A tendon bends each finger of a robotic hand, and a pair of springs at the knuckle, one on each side, must open it again.

- The pair must give at least 9 N mm with the finger straight, to lift its weight, and at most 30 N mm at 90 degrees of bend, since the motor works against it.
- Each spring sits round a collar 5.8 mm in diameter and 2.45 mm long, in a room 2.6 mm wide between the fixed and the moving cheek. A side load must reach the collar, not the spring.
- One end bears on the fixed base, on a wall 4.1 mm behind the axle's centre that runs down to 10.8 mm below it. The other bears on the moving link, on a wall 4.2 mm behind the centre, up to 10.5 mm above it.
- The same piece should fit both sides.
- Four fingers a hand make 240 a year.

A torsion spring fits a narrow ring-shaped room, so I coil one from 0.45 mm spring steel wire. The mean radius is 3.8 mm: the outside, at 4.03 mm, passes inside the 4.1 mm wall, and the inside, at 3.58 mm, leaves the coil room to tighten round the collar. Both walls push the legs forward, so the coil rests against the back of the collar.

Four coils give about 26 N mm a turn. I preload each spring by 75 degrees. When the finger is straight, the coil's 0.68 mm of play on the collar lets the two legs give back about 9 of these, so each spring has 4.7 N mm and a pair 9.4, just over the 9 it needs. At 90 degrees each has at most 11.8 N mm, and a pair 23.6. The wire then sees about 1370 MPa, which music wire of 2500 MPa bears.

Bending winds the coil up and lengthens it. At 90 degrees it is 4.25 turns × 0.46 + 0.45 = 2.40 mm long, just under the collar's 2.45 mm, so the collar takes the side load.

The legs are straight and tangent, 9 mm on the fixed side and 8.5 mm on the moving one. They simply lie against their walls, and the same hand of coil serves both sides.

CAD program (FreeCAD, mm):

```python
"""Knuckle spring, drawn loaded, as it sits with the finger bent 12 degrees.

Coil it with the moving leg 87 degrees further back: 75 of preload and these 12.
"""

import FreeCAD as App
import Part
from FreeCAD import Vector
from math import asin, atan, cos, degrees, hypot, radians, sin

SHELL_Y = 4.2
LEG_WALL_Y = 4.1
COIL_R = 3.8
FIXED_LEG = 9
MOVING_LEG = 8.5
COIL_GAP = 0.01
KNUCKLE_SPRING = {"wire": 0.45, "coils": 4, "preload": 75}
FINGERS = {"index": ((-29, -5, 120.5), -7.5), "middle": ((-7, -3, 126), 0), "ring": ((14.5, -1.5, 121), 10), "little": ((34.3, -1, 112.5), 11)}
FINGER_BEND = 12
THUMB_BEND = 18
DIGITS = ["thumb", *FINGERS]
BEND = {name: THUMB_BEND if name == "thumb" else FINGER_BEND for name in DIGITS}
X = Vector(1, 0, 0)


def leg_splay(wall, length, wire):
    """The angle by which a leg stands out from the finger's line when its tip bears on a wall."""
    return degrees(asin((wall - wire / 2) / hypot(COIL_R, length)) - atan(COIL_R / length))


def coil(winding, bend):
    """A return spring as it sits: its fixed leg's tip, that leg's heading, the way to the axle, the angle wound, the pitch and the other tip."""
    fixed, pitch = radians(leg_splay(LEG_WALL_Y, FIXED_LEG, winding["wire"])), winding["wire"] + COIL_GAP
    angle = 360 * winding["coils"] + bend - degrees(fixed) - leg_splay(SHELL_Y, MOVING_LEG, winding["wire"])
    heading, toward, last = Vector(0, -sin(fixed), cos(fixed)), Vector(0, -cos(fixed), -sin(fixed)), fixed + radians(angle)
    end = Vector(pitch * angle / 360, COIL_R * cos(last) - MOVING_LEG * sin(last), COIL_R * sin(last) + MOVING_LEG * cos(last))
    return toward * -COIL_R - heading * FIXED_LEG, heading, toward, angle, pitch, end


winding = KNUCKLE_SPRING
bend = BEND["index"]

start, heading, toward, angle, pitch, end = coil(winding, bend)
turns = Part.makeHelix(pitch, pitch * angle / 360, COIL_R)
turns.Placement = App.Placement(Vector(0, 0, 0), App.Rotation(toward * -1, heading, X, "ZXY"))
helix = turns.Edges[0]
coil_start = helix.valueAt(helix.FirstParameter)
coil_end = helix.valueAt(helix.LastParameter)

wire = Part.Wire(Part.Circle(coil_start, helix.tangentAt(helix.FirstParameter), winding["wire"] / 2).toShape())
coils = turns.makePipeShell([wire], True, True)

caps = [f for f in coils.Faces if isinstance(f.Surface, Part.Plane)]
first, last = (min(caps, key=lambda f: f.CenterOfMass.distanceToPoint(p)) for p in (coil_start, coil_end))
spring = coils.multiFuse([first.extrude(start - coil_start), last.extrude(end - coil_end)])

result = spring
Part.show(result)
```
